A drilling machine has a Morse 5 spindle; the chuck's arbor is Morse 4. This piece joins them, and lets the arbor out again with an ordinary drift. 3,000 are made a year.

Spindle side: 44.399 mm at the gauge line, taper 1:19.002, and 149.5 mm from there to the end of a 15.9 mm thick tang.

Arbor side, measured from this piece's mouth: 31.267 mm at the mouth, taper 1:19.254. The arbor's taper ends at 93 mm; behind it comes a tang 11.9 mm thick and 24.5 mm across, ending at 117.5 mm. The drift must get in behind that.

The mouth may stand up to 30 mm outside the spindle's gauge line. Drilling passes 25 N m and 3 kN of thrust through both tapers, which have to run true and stay free of bruises.

Inside and outside are both fixed tapers, so the real choice is how far one sits within the other. The slot for the arbor's tang is 12.2 mm wide and runs from 94.5 to 133 mm, leaving 15.5 mm behind the tang for the drift. The piece's own tang begins at 144 mm, with 11 mm of metal between. That makes it 171 mm long and puts the mouth 21.5 mm outside the gauge line.

I turn it from C45, harden it and grind both tapers. The inner taper runs out at about 92 mm into a 26.5 mm bore. This ends at 107 mm, inside the slot, so the grinding wheel has a free exit. The wall there is still 6.7 mm.

The slot has round ends, as a milling cutter leaves them. The tang is 35.7 mm across, below the ground taper, so a blow on it can't raise a burr on the seat.

The model, in build123d:

```python
"""Adapter."""

from math import radians, sqrt, tan
from build123d import *

MT4_D = 31.267
MT4_TAPER = 1 / 19.254
MT5_D, MT5_TAPER, MT5_LENGTH = 44.399, 1 / 19.002, 149.5  # Morse 5, DIN 228 B
CHAMFER = 0.5
HSS_POINT = 118
ADAPTER_LENGTH = 171
ADAPTER_CHAMFER = 1.2
MOUTH_BEVEL = 2.5
ADAPTER_TANG = (144, 35.7, 15.9, 10, 65)
DRIFT_W, DRIFT_FRONT, DRIFT_REAR = 12.2, 94.5, 133
MT4_DRILL, MT4_DEPTH = 26.5, 107
CENTRE_D, PILOT_D, PILOT_DEPTH = 5.3, 2.5, 4.5  # centre holes DIN 332 A 2.5 x 5.3
END_FLAT_D, TANG_STUB = 8, 0.5
MT5_GAUGE = ADAPTER_LENGTH - MT5_LENGTH


def mt4(z, over=0.0):
    return (MT4_D + over - MT4_TAPER * z) / 2


def mt5(z):
    return (MT5_D - MT5_TAPER * (z - MT5_GAUGE)) / 2


def point(d, angle):
    """Length of a drill's point."""
    return d / 2 / tan(radians(angle / 2))


def tang_outline(tang, end):
    """From the tang's shoulder over its domed end."""
    shoulder, d, _, _, dome = tang
    sag = sqrt(dome**2 - (END_FLAT_D / 2) ** 2) - sqrt(dome**2 - (d / 2) ** 2)
    return [(d / 2, shoulder), (d / 2, end - sag), (END_FLAT_D / 2, end, -dome)]


def centre_hole(z, way):
    return [(CENTRE_D / 2, z), (PILOT_D / 2, z + way * point(CENTRE_D - PILOT_D, 60)), (PILOT_D / 2, z + way * PILOT_DEPTH),
            (0, z + way * (PILOT_DEPTH + point(PILOT_D, HSS_POINT)))]


def section(outline):
    """An outline as a face in a plane through z."""
    with BuildSketch(Plane.XZ) as sketch:
        with BuildLine():
            for a, b in zip(outline, outline[1:] + outline[:1]):
                if len(b) > 2:
                    RadiusArc(a[:2], b[:2], b[2])
                else:
                    Line(a[:2], b)
        make_face()
    return sketch.sketch


def turned(outline):
    """The solid that an outline sweeps about z."""
    with BuildPart() as part:
        revolve(section(outline), Axis.Z)
    return part.part


def tang_cheeks(tang):
    """What is milled away on both sides of a tang."""
    shoulder, d, thick, root, _ = tang
    with BuildPart() as cheeks:
        with BuildSketch(Plane.YZ):
            with Locations(*[(side * (thick / 2 + d), shoulder + TANG_STUB + d) for side in (1, -1)]):
                RectangleRounded(2 * d, 2 * d, root)
        extrude(amount=d, both=True)
    return cheeks.part


MT4_RUN_OUT = (MT4_D - MT4_DRILL) / MT4_TAPER
ADAPTER_SOCKET = [(mt4(0) + CHAMFER, 0), (mt4(CHAMFER), CHAMFER), (MT4_DRILL / 2, MT4_RUN_OUT)]
ADAPTER_SHANK = [(mt5(0) - ADAPTER_CHAMFER, 0), (mt5(MOUTH_BEVEL), MOUTH_BEVEL),
                 (mt5(ADAPTER_TANG[0] - ADAPTER_CHAMFER), ADAPTER_TANG[0] - ADAPTER_CHAMFER), (ADAPTER_TANG[1] / 2 + CHAMFER, ADAPTER_TANG[0])]

with BuildPart() as adapter:
    add(turned([(0, MT4_DEPTH), (MT4_DRILL / 2, MT4_DEPTH)] + ADAPTER_SOCKET[::-1] + ADAPTER_SHANK
               + tang_outline(ADAPTER_TANG, ADAPTER_LENGTH) + centre_hole(ADAPTER_LENGTH, -1)))
    add(tang_cheeks(ADAPTER_TANG), mode=Mode.SUBTRACT)
    with BuildSketch(Plane.YZ):  # drift slot, which takes the arbor's tang
        with Locations((0, (DRIFT_FRONT + DRIFT_REAR) / 2)):
            SlotOverall(DRIFT_REAR - DRIFT_FRONT, DRIFT_W, rotation=90)
    extrude(amount=MT5_D, both=True, mode=Mode.SUBTRACT)

result = adapter.part
```
